Inside a hollow piston rod two air supplies must pass without mixing. This part separates them. 1,200 are needed a year. All positions are along the rod's axis from the gripper's centre.

- Inner end: a 2.6 mm hole in a block, with its stop at 0.6 mm. An O-ring 2.5 × 1 lies in a 4.1 mm pocket that starts at 1.3 mm and needs closing at 2.6 mm.
- Rod: 5 mm bore up to 38.7 mm, then a 2.6 mm hole.
- Outer end: a piston ending at 48 mm, with the same O-ring from 45.9 to 47.2 mm.
- One supply flows inside, 4.8 cm³ in 0.1 s. The other flows round the outside as far as the end of the 5 mm bore.
- Up to 8 bar on either side, no other load. Any angle must do.

Nothing loads this part but air, so it can float between seals and needs neither thread nor glue. It is 304 tube, 4 mm outside and 1.5 mm inside, turned down to 2.5 mm at both ends for the O-rings.

The inner spigot is 2 mm long, so its shoulder closes the seal's pocket at 2.6 mm. The second shoulder stands 37.9 mm from the inner end, 0.2 mm short of the end of the rod's bore. The tube is thus trapped, but never squeezed. Its full length of 47.2 mm stops 0.2 mm inside the piston's face.

Inside, 4.8 cm³ in 0.1 s through 1.77 mm² is 27 m/s. Outside, the ring gap in the 5 mm bore has π/4 × (5² − 4²) = 7.1 mm², four times as much. Both ends taper at 30 degrees so that they enter the O-rings without cutting them.

The model, in build123d:

```python
"""Air tube, along z from its inner end, which lies 0.6 mm from the gripper's centre."""

import math
from build123d import *

STROKE = 24
EDGE, FINE_EDGE = 0.3, 0.2  # broken edges and lead-ins; the same on thin walls
SEAL_LEAD = 30  # degrees, on the lead-ins that a seal passes
BLOCK_L = 12
AIRWAY_D = 1.5
HEAD_L = 2.5
ROD_FLANGE_T = 1.8
ROD_X = BLOCK_L / 2 - HEAD_L
ROD_FLANGE_X = BLOCK_L / 2 + ROD_FLANGE_T  # outer face of the flange that holds the rod to the block
NOSE_GAP = 0.1  # between that flange and the gland, a sealed bush round the rod
GLAND_X = ROD_FLANGE_X + NOSE_GAP
GLAND_L = 5.7
BUFFER_T = 2
HUB_L = 0.8
PISTON_X = GLAND_X + GLAND_L + STROKE + BUFFER_T - HUB_L
PISTON_L = 9.2
SOCKET_L = 1
POCKET_AT = 7.1
ROD_NECK_L = 2.4
ROD_SHOULDER_AT, ROD_L = (PISTON_X + at - ROD_X for at in (SOCKET_L, POCKET_AT))
ROD_NECK_AT = ROD_SHOULDER_AT - ROD_NECK_L
ROD_BORE_L = ROD_NECK_AT + 1.3
TUBE_D = 4
TUBE_END_D = 2.5
TUBE_X, TUBE_SPIGOT_L, TUBE_FLOAT = 0.6, 2, 0.2
TUBE_SHOULDER_AT, TUBE_L = (x - TUBE_FLOAT - TUBE_X for x in (ROD_X + ROD_BORE_L, PISTON_X + PISTON_L))
STANDING = (Align.CENTER, Align.CENTER, Align.MIN)
HANGING = (Align.CENTER, Align.CENTER, Align.MAX)


def lead_length(angle, edge=EDGE):
    """Length of a lead-in that stands at this angle to its axis."""
    return edge / math.tan(math.radians(angle))


def facing(origin, outward):
    """A place on a face, with z pointing out of the metal."""
    return Plane(origin, z_dir=outward).location


lead = lead_length(SEAL_LEAD, FINE_EDGE)
with BuildPart() as tube:
    with Locations((0, 0, lead)):
        Cylinder(TUBE_END_D / 2, TUBE_L - 2 * lead, align=STANDING)
    with Locations((0, 0, TUBE_L), facing((0, 0, 0), (0, 0, -1))):
        Cone(TUBE_END_D / 2, TUBE_END_D / 2 - FINE_EDGE, lead, align=HANGING)
    with Locations((0, 0, TUBE_SPIGOT_L)):
        Cylinder(TUBE_D / 2, TUBE_SHOULDER_AT - TUBE_SPIGOT_L, align=STANDING)
    Hole(AIRWAY_D / 2)

result = tube.part
```
